A ceiling-hung picking robot of 65 kg rests against its frame on three pads, one on each cast aluminium ear. Heights are from the ear's top face, distances from the bolt's axis.

- An M12 bolt passes through a 13.5 mm hole in the ear. Round it the ear has a recess, 18 mm across and 6 deep.
- The frame may touch nothing but the pads. Beside one of them a clamp stands 12 mm high, and its edge is 14 mm from the bolt's axis.
- The bolt is tightened to 25 kN.
- The robot is re-hung often, and the pad must not get lost.
- Dry, dusty hall; 600 a year.

The pad has to stand above the clamp and fit beside it. At 14 mm high it clears the clamp by 2, and at 26 mm across it leaves 1 mm at the side.

A spigot 17.9 across and 5 long centres it in the ear's recess. It ends 1 mm above the recess floor, so the pad always bears on the machined face. The 0.1 mm of play takes adhesive, which keeps the pad on the ear between hirings.

The bolt's 25 kN lands on a ring 26 by 18, or 276 mm². That is 91 MPa, which 6061-T6 bears well. All its faces are round, so it is turned from bar with the 13.5 hole drilled through, and faced to height so that the three match. The outer edges at both ends are broken 0.5.

CAD program (build123d, mm):

```python
"""Mount pad. Takes an M12 bolt; z = 0 on the ear."""

from functools import cache
from build123d import *

GLUE = 0.1
LEAD = 0.5
EAR_HOLE_D = 13.5
MOUNT_PAD, MOUNT_SPIGOT = (26, 14), (18, 5)  # the frame bears on these three pads, above all else on the ears; its middle is open


@cache
def barrel(diameter, start, end):
    """A cylinder on the z axis between two heights."""
    return Solid.make_cylinder(diameter / 2, abs(end - start), Plane.XY.offset(min(start, end)))


def circles(part, diameter):
    return part.edges().filter_by(GeomType.CIRCLE).filter_by(lambda edge: abs(2 * edge.radius - diameter) < 0.01)


def rims(part, *places):
    """The round edges (diameter, z) on the z axis."""
    return [edge for diameter, z in places for edge in circles(part, diameter) if (edge.arc_center - Vector(0, 0, z)).length < 0.01]


with BuildPart() as part:
    add([barrel(MOUNT_PAD[0], 0, MOUNT_PAD[1]), barrel(MOUNT_SPIGOT[0] - GLUE, -MOUNT_SPIGOT[1], 0)])
    chamfer(rims(part, MOUNT_PAD, (MOUNT_SPIGOT[0] - GLUE, -MOUNT_SPIGOT[1])), LEAD)
    add(barrel(EAR_HOLE_D, -MOUNT_SPIGOT[1], MOUNT_PAD[1]), mode=Mode.SUBTRACT)

result = part.part
```
